- Spreads the light of a signal lamp at the end of a vehicle, and carries its circuit board.
- It sits in a 3 mm ABS panel, curved to R550 outside, with an opening of 100 × 18 mm and corners of R4. It goes in from behind.
- Datum: the panel's outside, at the middle of the opening.
- Board: 124 × 24 mm, LEDs facing outward, two 3.2 mm holes 114 mm apart.
- Room behind the panel: 71 mm to either side. From 55 mm outward on one side, the round 29 mm nut of a button comes down to 14.5 mm above the middle. At the vehicle's rear, the nuts of two more controls stand over the opening and come down to 16.5 mm above the middle.
- Knocks from boxes and shoes; wiped with cleaners.
- 1,200 a year.

At 1,200 a year a mould makes sense, and it gives the light face, the seat and the board's posts in one piece. Polycarbonate stands the knocks.

The nose fills the opening with about 0.3 mm a side and stands 1 mm proud, so it can be wiped clean. It is hollow with 2 mm walls, drafted by 1°. Behind the panel a 2 mm flange, 128 × 26, follows the curve and is bonded to it with solvent cement. It overlaps the opening by 14 mm at the ends and 4 mm above and below. Any taller and it would soon reach the nuts above it, which are about 3.5 mm away.

Two posts hold the board 17 mm behind the panel's face. That leaves 16 mm between board and lens, in which the points of light spread. The posts take tapping screws, so there are no inserts. The parting line follows the back of the flange, out of sight.

CAD program (build123d, mm):

```python
"""Lens."""

from build123d import *

END_R = 550
FASCIA_T = 3
LIGHT_L = 100
LIGHT_H = 18
LIGHT_R = 4
LENS_WALL, LENS_FLANGE, LENS_BOSS_PITCH, LENS_DEPTH = 2, (128, 26), 114, 17
SIDES = (1, -1)
UP = (0, 0, 1)
AHEAD = (1, 0, 0)
LEFT = (0, 1, 0)
BASE = (Align.CENTER, Align.CENTER, Align.MIN)


def at(x, y, z, up=UP, along=None):
    """A place whose own Z points along `up`."""
    return Location(Plane((x, y, z), x_dir=along or (LEFT if abs(up[0]) > 0.9 else AHEAD), z_dir=up))


LENS_BOSSES = [(s * LENS_BOSS_PITCH / 2, 0) for s in SIDES]


def lens_layer(length, height, r, outer, inner):
    """A drafted block between two faces that follow the end's arc; both are depths under the fascia's outside."""
    with BuildPart() as part:
        with BuildSketch(Plane.XY.offset(-12)):
            RectangleRounded(length, height, r)
        extrude(amount=14, taper=1)
        with Locations(at(0, 0, -END_R, LEFT)):
            Cylinder(END_R - outer, 60, mode=Mode.INTERSECT)
            Cylinder(END_R - inner, 60, mode=Mode.SUBTRACT)
    return part.part


def lens_hollow():
    return lens_layer(LIGHT_L - 0.3 - 2 * LENS_WALL, LIGHT_H - 0.3 - 2 * LENS_WALL, LIGHT_R - LENS_WALL, LENS_WALL - 1, FASCIA_T + LENS_WALL + 1)


back = FASCIA_T + LENS_WALL
flange = lens_layer(*LENS_FLANGE, 4, FASCIA_T, back)
nose = lens_layer(LIGHT_L - 0.3, LIGHT_H - 0.3, LIGHT_R, -1, FASCIA_T + 1)
hollow = lens_hollow()
with BuildPart() as part:
    add([flange, nose])
    add(hollow, mode=Mode.SUBTRACT)
    with Locations(*[(x, y, -LENS_DEPTH) for x, y in LENS_BOSSES]):
        Cone(3, 3.2, LENS_DEPTH - back - 2, align=BASE)
        Cone(1.2, 1.1, 8.6, align=BASE, mode=Mode.SUBTRACT)

result = part.part
```
